- The two curled feathers above a drake mallard's tail, which mark a decoy as male at a glance.
- They sit on a flat on the decoy's hollow body. Datum: the centre of that flat, z outward.
- The body's wall there is 2.8 mm thick. It has a 6 mm hole at the datum and a 2 mm hole 5.6 mm along x.
- The flat is 18 mm across; beyond it the skin curves away.
- Fitted once, by hand, from outside; nobody can reach behind the wall.
- Knocked about in a bag with other gear, at -15 to 40 °C.
- 20,000 pairs a year.

Thin feathers that stick out of a bagged decoy get bent, so they must spring back: soft TPE, injection-moulded. Both curls grow from one oval root, 18 x 13 x 3 mm, which makes the pair a single piece to mould and fit.

Each curl is up to 6.5 x 5 mm in section and tapers to about a third at its tip. They lie side by side, one each side of the middle, and curl the same way without crossing, so the mould can open sideways.

With no access behind the wall, the root carries a 6 mm peg with barbs 0.6 mm proud. The first begins at 2.9 mm, just past the 2.8 mm wall; a second, 1 mm further in, catches behind the wall if that comes out thick. The 2 mm dowel in the second hole stops the curls turning.

The model, in FreeCAD:

```python
"""Tail curls. The drake's two curled tail feathers on their common root."""

import math
import FreeCAD as App
import Part
from FreeCAD import Vector

WALL = 2.8  # blown wall, kept even by the parison's wall programme
PEG_D, PEG_BARB, PEG_PITCH, PEG_NOSE, DOWEL_D, DOWEL_AT = 6, 0.6, 1, 4, 2, 5.6  # of the curls
CURL_PAD = (18, 13, 3)  # length, width and height of their common root
CURLS = [(2.5, [(-4, 1.5), (-10, 6), (-14, 13), (-11, 20), (-5, 22), (-1, 17)]),  # side, and path along and off the seat
         (-2.5, [(4, 1.5), (3, 8), (4, 16), (10, 21.5), (17, 19), (20, 10)])]
CURL_WIDE, CURL_T, CURL_TAPER = 6.5, 5, (0.35, 0.9, 1, 1, 0.85, 0.35)


def through(rows, places, pitch):
    """Rows on smooth curves through the given ones, which lie at places; pitch is the step from one to the next."""
    at = [0]
    for a, b in zip(places, places[1:]):
        at.append(at[-1] + math.dist(a, b))
    spans = [b - a for a, b in zip(at, at[1:])]
    rates = [[(v - u) / h for u, v in zip(a, b)] for a, b, h in zip(rows, rows[1:], spans)]
    slopes = [rates[0], *([(p * k + q * h) / (h + k) for p, q in zip(a, b)] for a, b, h, k in zip(rates, rates[1:], spans, spans[1:])), rates[-1]]

    def row(s):
        k = min(sum(a <= s for a in at) - 1, len(spans) - 1)
        t, h = (s - at[k]) / spans[k], spans[k]
        return [(1 + 2 * t) * (1 - t) ** 2 * a + t * (1 - t) ** 2 * h * p + t * t * (3 - 2 * t) * b + t * t * (t - 1) * h * q
                for a, b, p, q in zip(rows[k], rows[k + 1], slopes[k], slopes[k + 1])]

    steps = [0]
    while steps[-1] < at[-1]:
        steps.append(steps[-1] + pitch)
    return [row(s * at[-1] / steps[-1]) for s in steps]


def halves(ring):
    """Two curves round a ring of points, from its first point to the one opposite."""
    half = len(ring) // 2
    at = [float(k) for k in range(half + 1)]
    edges = []
    for points in (ring[:half + 1], [ring[0], *ring[:half - 1:-1]]):
        curve = Part.BSplineCurve()
        curve.interpolate(Points=points, Parameters=at)
        edges.append(curve.toShape())
    return edges


def sections(rings):
    """A closed wire through each ring of points."""
    if len(rings) % 6 == 3:  # a loft through such a number of sections ripples
        rings = [ring for k, ring in enumerate(rings) if k != len(rings) // 2]
    return [Part.Wire(halves(ring)) for ring in rings]


def lofted(rings):
    """A smooth solid through rings of points, with flat ends."""
    return Part.makeLoft(sections(rings), True, False, False, 8)


def limb(rows, deep, pitch):
    """A feather through rows (x, y, z, half width, half depth)."""
    rows = through(rows, [r[:3] for r in rows], pitch)
    spine, rings = [Vector(*r[:3]) for r in rows], []
    for k, row in enumerate(rows):
        wide, high = row[3:]
        along = (spine[min(k + 1, len(rows) - 1)] - spine[max(k - 1, 0)]).normalize()
        across = deep.cross(along).normalize()
        up = along.cross(across)
        rings.append([spine[k] + across * (wide * math.sin(t)) + up * (high * math.cos(t))
                      for t in (j * math.pi / 6 for j in range(12))])
    return lofted(rings)


def barbed_peg():
    """Under a seat: the first barb springs out behind the wall, or the second behind a thick one; a dowel stops it turning."""
    r, grip = PEG_D / 2, WALL + 0.1
    return [
        Part.makeCylinder(r, grip, Vector(0, 0, -grip)),
        Part.makeCone(r, r + PEG_BARB, PEG_PITCH, Vector(0, 0, -grip - PEG_PITCH)),
        Part.makeCone(r - PEG_BARB, r + PEG_BARB, PEG_NOSE - PEG_PITCH, Vector(0, 0, -grip - PEG_NOSE)),
        Part.makeCylinder(DOWEL_D / 2, WALL, Vector(DOWEL_AT, 0, -WALL)),
    ]


long, wide, high = CURL_PAD
feathers = [limb([(x, y, z, CURL_WIDE / 2 * s, CURL_T / 2 * s) for (x, z), s in zip(path, CURL_TAPER)], deep=Vector(0, 1, 0), pitch=1.6)
            for y, path in CURLS]
peg = barbed_peg()
outline = Part.Ellipse(Vector(0, 0, 0), long / 2, wide / 2).toShape()
pad = Part.Face(Part.Wire([outline])).extrude(Vector(0, 0, high))
pad = pad.makeFillet(high / 2, [max(pad.Edges, key=lambda e: e.CenterOfMass.z)])
curls = pad.multiFuse([*feathers, *peg]).removeSplitter()

result = curls
Part.show(result)
```
